The owner switches an underwater robot on and off with this knob. It turns in a flooded well and works a reed switch through the sealed floor by means of a magnet. Datum: the axis of the knob's post, z = 0 at the well's floor.

The post is 6 mm across at its foot, 5.8 at its top, and 9 tall. An O-ring, 6 × 1.5 mm, sits round its foot to give drag. The magnet is a disc 5 mm across and 3 high; it has to travel 8.7 mm from the axis, in line with the lever and close to the floor. A pillar under the lid ends at z 11.9 above the post.

The finger reaches in over the well's rear rim, which is notched down to z 6 and is 12 high elsewhere. The notch's side faces run parallel to rays 51° either side of rearward, 1.2 mm outside them, and lie 19.5 to 22.5 mm from the axis. They are the stops. Sun, chlorine, wet fingers. 60,000 a year.

Nothing passes the sealed wall, so this is a simple cap in sun-stabilised ABS, injection moulded and open below: 26 mm across, 11.2 high, with 1.5 mm sides. It turns on the post with under 0.2 mm of play all round. The lid's pillar leaves it 0.4 mm, so it can't lift off.

A recess 8.4 mm wide, and 8.5 at its mouth, takes the O-ring. With the post's taper that leaves 1.25 mm for a 1.5 mm cord, a squeeze of 17 %, which holds the knob where it is put.

The magnet is glued into a socket 3 mm deep from below, so its face is 0.3 mm above the floor, as near the reed switch as it can be.

The lever is 2.4 mm thick, so its flanks meet the notch's faces squarely after 51° each way. It reaches 20.9 mm from the axis, 1.4 mm past the stops' inner edge, and stands 2.5 mm above the rim for a finger.

Under the lever the mould's lower half has to shape 6 mm of the cap's side, which widens downward and would catch there by 0.1 mm. So that strip, as wide as the lever where they meet, is a flat that leans the other way by 1°. It lies 0.1 mm inside the round side under the lever, because the round falls back by 0.06 mm at the strip's edges, and 0.3 mm inside it at the cap's lower edge.

The model, in CadQuery:

```python
"""Switch knob. About its post, with the lever along +x; the well's floor is at z = 270."""

import math
import cadquery as cq

DRAFT = 1
LOW_DRAFT = 0.7  # the lever
CREST_Z = 282
KNOB_D = 26
KNOB_Z = (270.3, 281.5)
KNOB_POST = 6
LEVER_T = 2.4
MAGNET_R = 8.7


def lean(height, draft=DRAFT):
    return abs(height) * math.tan(math.radians(draft))


def post(d, start, end, x=0, draft=DRAFT):
    """A round boss or core, d across at start, that narrows by its draft toward end."""
    direction = cq.Vector(0, 0, math.copysign(1, end - start))
    return cq.Solid.makeCone(d / 2, d / 2 - lean(end - start, draft), abs(end - start), cq.Vector(x, 0, start), direction)


def oblong(w, h, r):
    return cq.Sketch().rect(w, h).vertices().fillet(r)


low, top = KNOB_Z
r = KNOB_D / 2
knob = (
    cq.Workplane("XZ")
    .polyline([
        (0, top), (r - 0.2, top), (r, low), (r - 1.5, low), (r - 1.65, top - 2), (5.5, top - 2), (5.35, low), (4.25, low), (4.2, low + 2.4),
        (KNOB_POST / 2 + 0.15, low + 2.4), (KNOB_POST / 2 + 0.07, top - 2), (0, top - 2),
    ])
    .close()
    .revolve(360, (0, 0, 0), (0, 1, 0))
    .faces(">Z").edges().fillet(0.8)
)

# socket of the magnet
knob = knob.union(post(7.6, top - 1, low, MAGNET_R))
knob = knob.cut(cq.Workplane("XY", origin=(MAGNET_R, 0, low)).circle(5.1 / 2).extrude(3))
knob = knob.cut(post(4, low + 3, top - 2, MAGNET_R))

# flat under the lever, past which the mould's lower half leaves downward
lever_z = CREST_Z - 5.6
spread = 2 * lean(lever_z - low)
flat = (
    cq.Workplane("XY", origin=(r + 1.8, 0, lever_z))
    .rect(4, LEVER_T)
    .workplane(offset=low - lever_z)
    .rect(4 + spread, LEVER_T + spread)
    .loft(ruled=True)
)
knob = knob.cut(flat)

lever_h = CREST_Z + 2.5 - lever_z
inset = lean(lever_h, LOW_DRAFT)
lever = (
    cq.Workplane("XY", origin=(r + 3.2, 0, lever_z))
    .placeSketch(
        oblong(9.5, LEVER_T, 0.6),
        oblong(9.5 - 2 * inset, LEVER_T - 2 * inset, 0.6 - inset).moved(cq.Location(cq.Vector(0, 0, lever_h))),
    )
    .loft(ruled=True)
)
knob = knob.union(lever)

result = knob
```
